- Four push buttons on a robot's rear panel each release one axis brake, and the arm may sink when one is pressed. Prevent pressing by accident, by a leaning body, a tool or a cable, but leave each button usable with a fingertip.
- Panel: steel, 6 mm thick; it may be drilled and tapped between the buttons.
- Buttons: in a row, 28 mm apart. Each has a bezel 17 mm across and 3 mm high, and a cap 9 mm across that ends 6 mm above the panel.
- Room, from the middle of the row: a socket begins 67 mm to the left, and screw heads begin 64 mm to the right and 34 mm below.
- Yearly need: 600.

A block that stands higher than the buttons keeps off a leaning body and a cable that lies across it, even with its lid up. I cut it from 10 mm 6061-T6 plate, 122 × 60 mm, so each cap lies 4 mm below the surface. Flat objects then rest on the block.

Each button gets a round well of 18 mm. It clears the 17 mm bezel by 0.5 mm all round and lets in one fingertip. Between wells 10 mm of metal remains, so two buttons aren't pressed at once.

The open wells don't keep out every tool or cable: a screwdriver or a cable's end, if narrower than 18 mm, still reaches a cap. So a hinged lid falls shut over all four wells, which together span 102 × 18 mm. It is a piece of its own, which I ask of the panel's designer: 1 mm stainless steel, 110 mm long, on a continuous hinge with a 4 mm knuckle, whose pin lies 13 mm above the row. The lid ends 11 mm below the row. It thus overlaps the wells by 4 mm at each end and 2 mm below, and stays 2 mm off the heads of the guard's screws. A tab in its middle, 30 mm wide and turned out 10 mm, lifts it.

Three M4 × 8 cap screws hold the hinge to the block, 22 mm above the row. Their heads stop the lid nearly 20° short of upright, so it drops when let go. The guard isn't fitted without its lid.

Two M6 screws hold the block, both below the row, as the hinge lies above it, and between the wells, 28 mm to each side of the middle and 18 mm off the row. I ask the panel's designer for M6 threads at these two places. Their 7.5 mm holes leave play to centre the wells on the buttons. The plate is laser-cut in one pass, drilled and tapped for the hinge, and deburred, as fingers touch the edges.

The part in OpenSCAD (millimetres):

```openscad
// Button guard. Each brake release button lies 4 deep in a well of its own, wide enough for a fingertip.

$fn = 96;

guard = [122, 60, 10];
guard_corner = 8;
guard_screws = [[-28, -18], [28, -18]];  // below the row, clear of the lid
guard_screw_d = 7.5;
guard_hinge = [[-42, 22], [0, 22], [42, 22]];  // drilled 3.3 for the M4 threads that hold the lid's hinge
guard_hinge_d = 3.3;
guard_wells = [for (k = [0:3]) [28 * k - 42, 0]];
guard_well_d = 18;

module rounded(w, h, r) {
    offset(r) square([w - 2 * r, h - 2 * r], center = true);
}

// Round holes of one diameter
module holes(d, places) {
    for (p = places) translate(p) circle(d = d);
}

linear_extrude(guard[2])
    difference() {
        rounded(guard[0], guard[1], guard_corner);
        holes(guard_well_d, guard_wells);
        holes(guard_screw_d, guard_screws);
        holes(guard_hinge_d, guard_hinge);
    }
```
